- One of a pair by which a gloved operator lifts the front of an ion source, and sometimes the whole source.
- Datum: the front plate's outer face, and the source axis.
- Feet: two holes in a 6 mm plate, 77 mm apart, on a line 109.5 mm from the axis.
- Fixing comes from below: M3 threads that enter the feet by 5 to 6 mm.
- Plate edge at radius 123. A raised ring of radius 102, 10 mm high, lies on the inner side.
- Fingers need at least 20 mm under the bar.
- Load: 125 N straight up, about twice one handle's share of the 13.3 kg source.
- Vacuum, up to 220 °C: no trapped gas, no coating that sheds.
- 240 a year.

Between the raised ring and the plate's edge there is only a narrow strip, so the handle is a single bent rod with no feet wider than itself. Rod of 8 mm leaves 2.5 mm of metal round an M3 thread. Its feet stand 10 mm from the ring and 2.9 mm from the plate's edge; the bar, seen from above, passes 3.5 mm outside the ring.

With 125 N at mid-span and the ends free to turn, the bar sees 125 × 77 / 4 / 50 = 48 MPa, well within 304L. Each thread pulls 63 N.

The bar's centre is 29.5 mm above the plate, which gives 25.5 mm for fingers, and there are 69 mm between the legs. That takes three gloved fingers, not four, which need about 90 mm; three can bear one handle's share of 65 N. The bends have a 12 mm radius, one and a half rod diameters.

Each leg is tapped 7.5 mm deep in a 10.5 mm hole. A 1.3 mm cross hole 9 mm up vents it.

The part in CadQuery (millimetres):

```python
"""Handle. z = 0 is the plate's outer face; the origin is midway between the feet, 109.5 mm from the source axis."""

import cadquery as cq

CORE = {2.5: 2.05, 3: 2.5, 4: 3.3, 5: 4.2, 6: 5}
BLEED_D = 1.3
HANDLE_D = 8
HANDLE_SPAN = 77
HANDLE_H = 29.5
HANDLE_BEND = 12
HANDLE_VENT_Z = 9
HANDLE_SCREW, HANDLE_TAP, HANDLE_DRILL = 3, 7.5, 10.5


def tapped(points, size, thread, depth):
    holes = cq.Workplane("XY").pushPoints(points)
    return holes.circle(size / 2).extrude(thread).union(
        cq.Workplane("XY").pushPoints(points).circle(CORE[size] / 2).extrude(depth)
    )


half = HANDLE_SPAN / 2
path = (
    cq.Workplane("XZ")
    .moveTo(-half, 0)
    .lineTo(-half, HANDLE_H - HANDLE_BEND)
    .tangentArcPoint((HANDLE_BEND, HANDLE_BEND))
    .lineTo(half - HANDLE_BEND, HANDLE_H)
    .tangentArcPoint((HANDLE_BEND, -HANDLE_BEND))
    .lineTo(half, 0)
)
vents = (
    cq.Workplane("XZ")
    .pushPoints([(-half, HANDLE_VENT_Z), (half, HANDLE_VENT_Z)])
    .circle(BLEED_D / 2)
    .extrude(HANDLE_D, both=True)
)

result = (
    cq.Workplane("XY", origin=(-half, 0, 0))
    .circle(HANDLE_D / 2)
    .sweep(path)
    .cut(tapped([(-half, 0), (half, 0)], HANDLE_SCREW, HANDLE_TAP, HANDLE_DRILL))
    .cut(vents)
)
```
